Twenty small pads keep the bare aluminium gate of a vacuum valve from touching the aluminium wall behind it, and hold a 1 mm gap there. Each sits in a blind hole in the gate, 12 mm across and 5 mm deep, and must stay in it whichever way the valve is mounted. Springs and air pressure together press the gate down with 25.9 kN, or 1.3 kN a pad, some 50 times a day for ten years, in vacuum at up to 120 °C, without grease or trapped gas; 4,000 pads are needed a year, too few to pay for a mould.

PEEK is soft enough to spare the aluminium wall, needs no grease and stands 120 °C in vacuum. The load is modest for it: 1,300 N on 111 mm² is about 12 MPa.

The pad is 6 mm long, 5 mm in its hole and 1 mm proud. It is 12.08 mm across, so it presses into the 12 mm hole with 0.08 mm of interference and needs neither glue nor screw. A short taper at the inner end starts it straight.

A 2 mm bore runs right through. Without it, gas under the pad would be shut in the blind hole and seep into the vacuum for a long time.

The pads are turned from rod, parted off and faced to length. Length is the size that matters, because a longer pad would take its neighbours' load.

The part in build123d (millimetres):

```python
"""Gate pad."""

from build123d import *

PAD_D = 12
PAD_SEAT = 5
PAD_PROUD = 1
PAD_VENT = 2
CUT = Mode.SUBTRACT
PAD_PROFILE = [(PAD_D / 2 + 0.04, -PAD_PROUD), (PAD_D / 2 + 0.04, PAD_SEAT - 0.6), (PAD_D / 2 - 0.3, PAD_SEAT)]
profile = [*PAD_PROFILE, (PAD_VENT / 2, PAD_SEAT), (PAD_VENT / 2, -PAD_PROUD)]
grooves = ()

with BuildPart() as part:
    with BuildSketch(Plane.XZ):
        Polygon(*profile, align=None)
        for r0, r1, z, width in grooves:
            with Locations(((r0 + r1) / 2, z)):
                Rectangle(abs(r1 - r0), width, mode=CUT)
    revolve(axis=Axis.Z)

result = part.part
```
